Cooling air enters an outdoor robot through its belly. A removable cover holds the filter mat in and keeps road spray off it.

Requirements, from the centre of the cover's inner face, x across the robot, y forward, z up:
- It closes an opening of 132.6 x 52.6 mm with 6 mm corners in a 2.7 mm belly skin, and may stand up to 3 mm below the skin.
- The mat, 108 x 44 x 5 mm, lies directly above z = 0.
- M3 threads wait above the cover at x = 60 and -60, y = 0.
- A fitter takes it off from outside to change the mat.
- The robot drives mostly forward through puddles; water thrown up or back from the front must not reach the mat directly.
- Quantity: 100 a year.

Slanted slots in a thin plate are simple to print and awkward to mould, and 100 a year pays for no tool. I choose printed PA12.

The plate is 132 x 52 mm, which leaves 0.3 mm of play all round, and 4 mm thick, so it stands 1.3 mm below the skin. Seven rows of slots, 3.5 mm wide at 6 mm pitch, cover the mat. They lean at 45 degrees with their lower mouths to the rear. Through 4 mm of plate each slot shifts by 4 mm, more than its own width, so nothing splashed straight up has a free line to the mat, and water from the front meets the slats. A 4 mm rib in the middle halves the slats to 50 mm.

Two countersunk M3 holes at 60 mm keep the screw heads flush, where a stone cannot catch them.

The model, in FreeCAD:

```python
"""Filter cover."""

import FreeCAD as App
import Part
from FreeCAD import Vector

INLET_MAT = (108, 44, 5)
FILTER_COVER, FILTER_PLAY, FILTER_SCREW, LOUVRES = (132, 52, 4), 0.3, 60, (6, 3.5, 7)  # pitch, width and count of the slots, which look aft
CLEAR = {2: 2.4, 2.5: 2.9, 3: 3.4, 4: 4.5, 5: 5.5, 6: 6.6, 8: 9}
SUNK_HEAD = 2.24
UP = Vector(0, 0, 1)
SIDES = (1, -1)

FILTER_SEATS = [Vector(s * FILTER_SCREW, 0, -FILTER_COVER[2]) for s in SIDES]


def countersunk(seat, thread, depth):
    rim = SUNK_HEAD * thread / 2
    hole = Part.makeCylinder(CLEAR[thread] / 2, depth + 1, seat - UP * 0.5, UP)
    sink = Part.makeCone(rim + 0.3, thread / 2, rim + 0.3 - thread / 2, seat - UP * 0.3, UP)
    return hole.fuse(sink)


def slab(wide, long, z0, z1, corner):
    box = Part.makeBox(wide, long, z1 - z0, Vector(-wide / 2, -long / 2, z0))
    upright = [e for e in box.Edges if e.BoundBox.ZLength > (z1 - z0) / 2]
    return box.makeFillet(corner, upright)


def prism(points, start, end):
    outline = [Vector(start, y, z) for y, z in points]
    face = Part.Face(Part.makePolygon(outline + outline[:1]))
    return face.extrude(Vector(end - start, 0, 0))


def make_filter_cover():
    (long, wide, thick), (pitch, gap, count) = FILTER_COVER, LOUVRES
    cover = slab(long, wide, -thick, 0, 6 - FILTER_PLAY)
    for k in range(count):
        y = (k - (count - 1) / 2) * pitch
        slot = [(y + (i * gap + j * thick) / 2, (j - 1) * thick / 2) for i, j in ((-1, -1), (1, -1), (1, 1), (-1, 1))]
        for s in SIDES:
            cover = cover.cut(prism(slot, s * 2, s * (INLET_MAT[0] / 2 - 2)))
    for seat in FILTER_SEATS:
        cover = cover.cut(countersunk(seat, 3, thick))
    return cover


result = make_filter_cover()
Part.show(result)
```
